- Place: the outer side of a robot's upper arm, over a belt drive and a wiring loop.
- Datum: points are (x, z) from the shoulder joint, the elbow joint is at (0, 205); y points outward, mm.
- Seat: flat rim at y 130. Its edge wraps round a circle of radius 58 at (0, 0) and one of 53 at (0, 205).
- M3 threads, 8 deep: (±32, −39), (±49, 62), (±46.5, 165).
- Motor pulley at (0, 85): 42 across, hub to y 155.5.
- Belt from there to the elbow pulley, out to y 146. Plates and screw heads beside it reach y 138.
- Harness, 10 thick: rises from (0, 141) to y 168 at its centre and dips into the elbow joint at (0, 205).
- No working load. It may be knocked by hand or by a tray.
- Needed: 400 a year, for five years at least. Visible, indoors.

The tall things under this cover lie in one line along the arm. Beside them, plates and screw heads stand only 8 mm above the rim. So the shell has two heights: a base 13 mm high over the whole rim, and a central ridge that reaches 48 mm.

The ridge begins just below the motor pulley and ends round the elbow joint, with a radius of 33 mm at both ends. Its inside is at y 175.5, which leaves about 2.5 mm over the harness.

PC-ABS, 2.5 mm thick, takes knocks and needs no paint. Injection moulding gives the shell and its screw wells in one shot, and 2,000 pieces over five years can carry the tool. Every wall leans inward from the rim, so two mould halves suffice.

Screw heads lie in wells above a 3 mm floor. An M3 × 8 screw leaves 5 mm for the arm's thread. The edges are rounded by 10 mm on the base and 20 mm on the ridge, so that a tray slides off.

The model, in CadQuery:

```python
"""Arm cover."""

import math
import cadquery as cq

CLEARANCE = {2.5: 2.9, 3: 3.4, 4: 4.5, 5: 5.5, 6: 6.6, 8: 9}
COVER_WALL = 2.5
BOSS_R, BOSS_FLOOR = 5.5, 3  # screw bosses of the covers
RIB_R = 3


def polar(radius, angle, about=(0, 0)):
    return about[0] + radius * math.cos(angle), about[1] + radius * math.sin(angle)


UPPER_ARM = 205
J3 = (0, UPPER_ARM)
ARM_RIM = 130
ARM_TAPER = (9, 3)
ARM = [(0, 0, 67), (*J3, 56)]
ARM_COVER = [(u, v, r - taper) for (u, v, r), taper in zip(ARM, ARM_TAPER)]
ARM_BULGE = [(0, 80, 33), (*J3, 33)]
ARM_COVER_LEVELS, ARM_BULGE_LEVELS = [(ARM_RIM, 0), (143, 1.5, 10)], [(136, 0), (178, 5, 20)]
ARM_SCREWS = [(-32, -39), (32, -39), (-49, 62), (49, 62), (-46.5, 165), (46.5, 165)]


def outline(circles, level, inset=0):
    """Lines and arcs drawn anticlockwise round two circles."""
    (u0, v0, r0), (u1, v1, r1) = [(u, v, r - inset) for u, v, r in circles]
    along = math.atan2(v1 - v0, u1 - u0)
    spread = math.acos((r0 - r1) / math.hypot(u1 - u0, v1 - v0))
    return (
        cq.Workplane("XZ", origin=(0, level, 0))
        .moveTo(*polar(r0, along + spread, (u0, v0)))
        .threePointArc(polar(r0, along + math.pi, (u0, v0)), polar(r0, along - spread, (u0, v0)))
        .lineTo(*polar(r1, along - spread, (u1, v1)))
        .threePointArc(polar(r1, along, (u1, v1)), polar(r1, along + spread, (u1, v1)))
        .close()
        .val()
    )


def lofted(circles, levels):
    """An outline lofted through two levels, each (level, inset), the last with the radius of the edge there if it has one."""
    body = cq.Workplane(obj=cq.Solid.makeLoft([outline(circles, *level[:2]) for level in levels], True))
    for radius in levels[-1][2:]:
        body = body.faces(">Y").edges().fillet(radius)
    return body


def inside(levels, wall):
    """The levels of the room in a shell that is open at its first level and closed at its last."""
    (rim, rim_inset), (top, top_inset, radius) = levels
    slope = math.atan2(top_inset - rim_inset, top - rim)
    return [
        (rim - 1, rim_inset + wall / math.cos(slope) - math.tan(slope)),
        (top - wall, top_inset + wall / math.tan(math.pi / 4 + slope / 2), radius - wall),
    ]


def post(spot, radius, top, root, draft=1):
    """A round boss or core pin that widens from its top to its root."""
    height = root - top
    root_radius = radius + height * math.tan(math.radians(draft))
    return cq.Solid.makeCone(radius, root_radius, height, cq.Vector(spot[0], top, spot[1]), cq.Vector(0, 1, 0))


def rod(spot, d, start, end):
    return cq.Solid.makeCylinder(d / 2, end - start, cq.Vector(spot[0], start, spot[1]), cq.Vector(0, 1, 0))


def nearest_wall(spot):
    """The point of the cover's rim that is nearest to a screw."""
    u, v = abs(spot[0]), spot[1]
    r0, r1 = ARM_COVER[0][2], ARM_COVER[1][2]
    # the straight sides lean; below the first centre the rim is round
    angle = math.asin((r0 - r1) / UPPER_ARM) if v > 0 else math.atan2(v, u)
    gap = r0 - u * math.cos(angle) - v * math.sin(angle)
    x, z = polar(gap, angle, (u, v))
    return math.copysign(x, spot[0]), z


# A cover's outside with its sunk screw seats
outer = lofted(ARM_COVER, ARM_COVER_LEVELS).union(lofted(ARM_BULGE, ARM_BULGE_LEVELS))
for spot in ARM_SCREWS:
    outer = outer.cut(post(spot, BOSS_R - COVER_WALL + 0.1, ARM_RIM + BOSS_FLOOR, ARM_RIM + 45))
    outer = outer.cut(rod(spot, CLEARANCE[3], ARM_RIM - 1, ARM_RIM + BOSS_FLOOR + 1))

# Its room with their bosses, which ribs tie to the wall
room = lofted(ARM_COVER, inside(ARM_COVER_LEVELS, COVER_WALL)).union(
    lofted(ARM_BULGE, inside(ARM_BULGE_LEVELS, COVER_WALL))
)
for spot in ARM_SCREWS:
    rib = [(*spot, RIB_R), (*nearest_wall(spot), RIB_R)]
    room = room.cut(post(spot, BOSS_R + 0.2, ARM_RIM - 2, ARM_RIM + 45))
    room = room.cut(lofted(rib, [(ARM_RIM - 2, 0), (ARM_RIM + 45, -0.6)]))

result = outer.cut(room)
```
